On the end of a balance beam, a hanging weight of 2.9 N must find the same spot every time, 7.95 mm out from a boss face with an M3 × 0.5 hole threaded 5.5 mm deep. The weight hangs by an eye of 1.5 mm wire, 6 mm inside; 0.1 mm of shift reads as 0.5 g, so the spot must be adjustable by 0.7 mm either way against a test weight and then locked with a thin M3 nut, 1.8 mm high, turned by a 4 mm thick spanner. Each balance has two, which makes 40,000 a year.

The eye needs a seat that centres it and can be moved finely along the axis. A 90° V turned round a stud does the first, an M3 thread the second: one turn is 0.5 mm.

Cold heading suits 40,000 small steel pins. The blank is C10C, its thread is rolled, and the V is turned last because heading cannot form an undercut. Nickel plating protects it.

The outer head is 5 mm across, so the 6 mm eye slips over it; the collar behind the V is 6.4 mm and stops it. The V's root is 3.6 mm thick. The collar begins 5.5 mm from the boss, which leaves 4.8 mm at the innermost setting for the 4 mm spanner. A slot 0.8 mm wide in the end turns the stud.

At the outermost setting the thread's 2.4 mm core sees 2.9 × 8.65/1.34 mm³ = 19 MPa.

The model, in CadQuery:

```python
"""Weight stud. Along z from the boss face. The V centres a weight's eye; the stud is turned by its slot against a test weight, then locked by its nut."""

import cadquery as cq

ARM = 64
STUD_X = 209
STUD_ARM = ARM * 1000 / 295  # to the studs' V: the standard attachment weights of 295 and 147.5 g count as 1000 and 500 g
STUD_D, STUD_HEAD, STUD_NECK, STUD_COLLAR, STUD_L, STUD_SLOT = 6.4, 5, 3.6, 5.5, 13.5, (0.8, 1.5)
STUD_THREAD = 3
STUD_IN = 4.5
STUD_V = STUD_ARM - STUD_X


def turned(points):
    """A solid of revolution about z from (radius, z) corners."""
    return cq.Workplane("XZ").polyline(points).close().revolve(360, (0, 0), (0, 1))


def stud_profile(shank, neck):
    """Shank, collar, a 90 degree V down to the radius neck, and the head."""
    r, head = STUD_D / 2, STUD_HEAD / 2
    vee = [(r, STUD_V - r + STUD_NECK / 2), (neck, STUD_V - neck + STUD_NECK / 2), (head, STUD_V + head - STUD_NECK / 2)]
    return [(0, -STUD_IN), (shank - 0.3, -STUD_IN), (shank, 0.5 - STUD_IN), (shank, STUD_COLLAR), (r - 0.3, STUD_COLLAR), (r, STUD_COLLAR + 0.3), *vee, (head, STUD_L - 1.3), (head - 0.8, STUD_L), (0, STUD_L)]


slot = (
    cq.Workplane("XY", origin=(0, 0, STUD_L - STUD_SLOT[1]))
    .box(STUD_D, STUD_SLOT[0], 2, centered=(True, True, False))
)
stud = turned(stud_profile(STUD_THREAD / 2, STUD_NECK / 2)).cut(slot)

result = stud
```
